Scraped paint falls from a spout and has to end up in a low tray on the floor, where an operator can take it away. The chute between them hangs on the outside of a sliding cleaning unit.

It joins a root plate 5 thick, 150 wide and 120 high, fixed to the unit's side. The plate is tipped 15 degrees, so its front lower corner is the lowest, 177 above the floor. Measured outward from the unit's side, the paint drops at 146, some 50 to 75 mm behind that corner and about 460 above it. A gearmotor behind the chute reaches out to 212; the tray must stand clear of it, so discharge between 300 and 360.

Expect up to 2 kg of paint, plus knocks when the unit is moved. 25 a year.

The chute is a channel, open at its outer end: 3 mm S235, laser-cut, with both side walls folded up. It is 150 wide outside, like the root plate, and ends 345 from the unit's side, 133 mm beyond the gearmotor. The paint lands near the middle of the floor, with room for splashes either way.

The walls are 120 high at the root, which gives the welds their full length where a knock bends the chute most. They drop to 56 after 60 mm and taper to 17 at the tip, so the outer end is light and easy to wipe.

The plate's tilt gathers the paint in the front corner, so a small amount runs as one stream. Lengthwise the floor is level, and the paint leaves by its own head. Thick paint will need a push with a scraper; that is the price of a square joint at the root. The chute is zinc plated after welding.

The part in CadQuery (millimetres):

```python
"""Chute, drawn level, without the root plate's tilt of 15 degrees.

x runs outward from the unit's side, y to the rear from the middle of the width, z up from the chute's underside; the front lower corner is at y = -75, z = 0.
"""

import cadquery as cq

ROOT_T = 5
CHUTE_L = 345
CHUTE_W = 150
CHUTE_H = 120
CHUTE_T = 3

outer = 2 * CHUTE_T  # outer bend radius
run = CHUTE_L - ROOT_T
top = CHUTE_H - outer
y = CHUTE_W / 2 - outer  # half width of the flat floor
y_out = CHUTE_W / 2
y_in = y_out - CHUTE_T

# Floor and side walls, bent from one sheet
channel = (
    cq.Workplane("YZ", origin=(ROOT_T, 0, 0))
    .moveTo(-y_out, CHUTE_H)
    .lineTo(-y_out, outer)
    .tangentArcPoint((-y, 0), relative=False)
    .lineTo(y, 0)
    .tangentArcPoint((y_out, outer), relative=False)
    .lineTo(y_out, CHUTE_H)
    .lineTo(y_in, CHUTE_H)
    .lineTo(y_in, outer)
    .tangentArcPoint((y, CHUTE_T), relative=False)
    .lineTo(-y, CHUTE_T)
    .tangentArcPoint((-y_in, outer), relative=False)
    .lineTo(-y_in, CHUTE_H)
    .close()
    .extrude(run)
)

# Outline of the walls from root to tip, measured from the top of the bend
wall = [(0, top), (46, top), (60, top - 14), (60, 50), (run, 11)]
side = (
    cq.Workplane("XZ", origin=(ROOT_T, 0, outer))
    .polyline([(run, -outer), (0, -outer), *wall])
    .close()
    .extrude(CHUTE_W, both=True)
)

result = channel.intersect(side)
```
